Guests see this lower body of a food cart, 1,500 a year, wiped nightly. Measured from the lane and the cart's centre, it fills the side between a deck at 98 mm height, 444 x 306 mm with 95 mm corners, and a skirt 400 x 246 mm whose floor is at 39 mm; it hangs from M3 nuts in a plate whose underside is at 64 mm, at (±68, ±130.5). Each long side shows five light lenses of 44.8 x 10.8 mm at 58 mm pitch, 84 mm up, backed by an upright circuit board 300 mm long and 1.6 mm thick whose inner face is 138 mm from the centre line, with notches at x ±29 and ±87 that rest at 76 mm; staff also need a 16 mm stop button near each end of the far side, and a 12 mm key.

The tub is a visible double-curved ring that carries little load, so it is moulded in ABS with a 2.5 mm wall, then painted.

Its side follows a 108 mm arc and tucks in 22 mm toward the lower edge at 41 mm height. From about 142 mm off the middle that edge curves up to a slope of 21° toward the ends, where the skirt shows.

Rim up, the ring leaves the mould along its height. Only the two rows of 45 x 11 mm light slots need slides. Four thin ribs a side have a 1.9 mm slot in which the light board slides down and rests, so it needs no screws.

Four bosses reach up to the plate. Their wells are open below, and the screws clamp a 2.5 mm floor.

The stop buttons and key sit on shallow flats round the far corners, 76 mm up. Their holes point in three directions, so drilling them in a jig saves three more slides.

The part in FreeCAD (millimetres):

```python
"""Tub."""

import math
import FreeCAD as App
import Part
from FreeCAD import Vector

GATE_PAD = (14, 2)
KEY_HOLE = 12.2
TUB_X, TUB_Y, TUB_CORNER_R, TUB_TOP, TUB_LOW = 222, 153, 95, 98, 41
TUB_SIDE_R, TUB_LEAN, TUB_KNEE_X, TUB_KNEE_R, TUB_SWEEP = 108, 5, 161, 100, 21
TUB_SCREW_X, TUB_SCREW_Y, WELL_D = 68, 130.5, 7.2
LENS_L, LENS_H, LENS_PITCH, LENS_Z, LENSES = 45, 11, 58, 84, 5
WALL = 2.5
BOARD_T = 1.6
LIGHT_Y = 138
LIGHT_X = 150
LIGHT_REST = 76
CONTROL_Z, FACET, STOP_TURNS, KEY_TURN, STOP_HOLE = 76, 0.7, (50, 130), 20, 16.5  # stop buttons and send key, on flats of the far corners
CHASSIS_Z = 64
LENS_XS = [(k - (LENSES - 1) / 2) * LENS_PITCH for k in range(LENSES)]
GUIDE_XS = [x + LENS_PITCH / 2 for x in LENS_XS[:-1]]
BOTH, FAR = (1, -1), 400
X, Y, Z = Vector(1, 0, 0), Vector(0, 1, 0), Vector(0, 0, 1)


def tan(angle):
    return math.tan(math.radians(angle))


def polar(radius, angle):
    return radius * math.cos(math.radians(angle)), radius * math.sin(math.radians(angle))


def corners(x, y):
    return [(sx * x, sy * y) for sy in BOTH[::-1] for sx in BOTH[::-1]]


TUB_SCREWS = corners(TUB_SCREW_X, TUB_SCREW_Y)


def boss(diameter, root, tip, draft=0.6):
    """A drafted round boss along Z, of that diameter at its tip."""
    wide = diameter / 2 + (tip - root) * tan(draft)
    return Part.makeCone(wide, diameter / 2, tip - root, Vector(0, 0, root))


def fin(length, thickness, root, tip, draft=0.6):
    """A drafted rib along X, standing along Z, of that thickness at its tip."""
    height = abs(tip - root)
    more = height * tan(draft)
    x, y = length / 2, thickness / 2
    rib = Part.makeWedge(-x - more, 0, -y - more, -y, -x, x + more, height, y + more, y, x)
    rib.rotate(Vector(0, 0, 0), X, 90 if tip > root else -90)
    rib.translate(Vector(0, 0, root))
    return rib


def tub_inset(z, wall=0):
    """How far the tub's side has tucked in at that height."""
    across, up = polar(TUB_SIDE_R, TUB_LEAN)
    return across - math.sqrt((TUB_SIDE_R - wall) ** 2 - (up + TUB_TOP - z) ** 2)


def tub_flat(turn, wall=0):
    """The flat for a control on a far corner of the tub, so many degrees from X. Its own X points down the wall."""
    up = polar(TUB_SIDE_R, TUB_LEAN)[1]
    down = math.degrees(math.asin((up + TUB_TOP - CONTROL_Z) / TUB_SIDE_R))
    corner = App.Placement(
        Vector(math.copysign(TUB_X - TUB_CORNER_R, 90 - turn), TUB_Y - TUB_CORNER_R, CONTROL_Z),
        App.Rotation(Z, turn))
    side = App.Placement(Vector(TUB_CORNER_R - tub_inset(CONTROL_Z), 0, 0), App.Rotation(Y, 90 + down))
    return corner * side * App.Placement(Vector(0, 0, -FACET - wall), App.Rotation())


CONTROL_HOLES = [(turn, STOP_HOLE) for turn in STOP_TURNS] + [(KEY_TURN, KEY_HOLE)]


def tub_body(wall):
    x, y, low = TUB_X - TUB_CORNER_R, TUB_Y - TUB_CORNER_R, TUB_LOW - 2
    side = [Vector(TUB_CORNER_R - tub_inset(z, wall), 0, z) for z in (low, (low + TUB_TOP) / 2, TUB_TOP)]
    arc = Part.Arc(*side).toShape()
    back = Part.makePolygon([side[2], Vector(0, 0, TUB_TOP), Vector(0, 0, low), side[0]])
    profile = Part.Face(Part.Wire([arc, back]))
    pieces = []
    for turn, (a, b) in zip(range(0, 360, 90), ((x, y), (y, x), (x, y), (y, x))):
        rib = profile.translated(Vector(a, b, 0))
        for piece in (rib.revolve(Vector(a, b, 0), Z, 90), rib.extrude(Vector(0, -2 * b, 0))):
            pieces.append(piece.rotated(Vector(0, 0, 0), Z, turn))
    core = Part.makeBox(2 * x, 2 * y, TUB_TOP - low, Vector(-x, -y, low))
    body = core.multiFuse(pieces).removeSplitter()
    for turn, _ in CONTROL_HOLES:
        outside = Part.makeBox(80, 80, 20, Vector(-40, -40, 0))
        body = body.cut(outside.transformed(tub_flat(turn, wall).toMatrix()))
    return body


def tub_side_view():
    end = TUB_X + 10
    rise = TUB_LOW + (end - TUB_KNEE_X) * tan(TUB_SWEEP)
    points = [(-TUB_KNEE_X, TUB_LOW), (TUB_KNEE_X, TUB_LOW), (end, rise), (end, FAR), (-end, FAR), (-end, rise)]
    outline = Part.makePolygon([Vector(x, -FAR, z) for x, z in points + points[:1]])
    view = Part.Face(outline).extrude(Vector(0, 2 * FAR, 0))
    knees = [e for e in view.Edges if abs(e.CenterOfMass.y) < 1 and e.CenterOfMass.z < TUB_LOW + 1]
    return view.makeFillet(TUB_KNEE_R, knees)


def lens_slots():
    r, a = LENS_H / 2, (LENS_L - LENS_H) / 2
    slots = []
    for x in LENS_XS:
        def at(dx, dz):
            return Vector(x + dx, -FAR, LENS_Z + dz)

        outline = Part.Wire([
            Part.LineSegment(at(-a, -r), at(a, -r)).toShape(),
            Part.Arc(at(a, -r), at(a + r, 0), at(a, r)).toShape(),
            Part.LineSegment(at(a, r), at(-a, r)).toShape(),
            Part.Arc(at(-a, r), at(-a - r, 0), at(-a, -r)).toShape(),
        ])
        slots.append(Part.Face(outline).extrude(Vector(0, 2 * FAR, 0)))
    return slots


def tub_wells():
    return [boss(WELL_D, TUB_LOW - 3, CHASSIS_Z - WALL).translated(Vector(x, y, 0)) for x, y in TUB_SCREWS]


def tub_fittings():
    """Screw bosses, and slotted guides for the light boards."""
    parts, boards = [], []
    for x, y in TUB_SCREWS:
        parts.append(boss(WELL_D + 3.2, TUB_LOW - 1, CHASSIS_Z).translated(Vector(x, y, 0)))
        rib = fin(10, 1.3, TUB_LOW, CHASSIS_Z - 1).rotated(Vector(0, 0, 0), Z, 90)
        parts.append(rib.translated(Vector(x, y + math.copysign(9, y), 0)))
    for s in BOTH:
        for x in GUIDE_XS:
            guide = fin(20, 1.1, TUB_LOW, TUB_TOP - 5).rotated(Vector(0, 0, 0), Z, 90)
            parts.append(guide.translated(Vector(x, s * (LIGHT_Y + 7.5), 0)))
        board = fin(2 * LIGHT_X, BOARD_T + 0.3, TUB_TOP, LIGHT_REST)
        boards.append(board.translated(Vector(0, s * (LIGHT_Y + BOARD_T / 2), 0)))
    fittings = parts[0].multiFuse(parts[1:]).removeSplitter()
    return fittings.cut(boards).common(tub_body(WALL / 2))


def tub_moulding():
    tub = tub_body(0).cut(tub_body(WALL))
    width, height = GATE_PAD
    # flat pads for the gates at the rim's two ends, where caps on the cart's hood hide them
    pads = [Part.makeBox(2, width, height, Vector(s * (TUB_X - 1) - 1, -width / 2, TUB_TOP - height)) for s in BOTH]
    tub = tub.multiFuse(tub_fittings().Solids + pads).removeSplitter()
    tub = tub.common(tub_side_view())
    tub = tub.cut(lens_slots())
    tub = tub.cut(tub_wells())
    return tub.cut([Part.makeCylinder(1.7, CHASSIS_Z + 1, Vector(x, y, 0)) for x, y in TUB_SCREWS])


tub = tub_moulding()
for turn, d in CONTROL_HOLES:
    hole = Part.makeCylinder(d / 2, 8, Vector(0, 0, -4))
    tub = tub.cut(hole.transformed(tub_flat(turn).toMatrix()))

result = tub.removeSplitter()
Part.show(result)
```
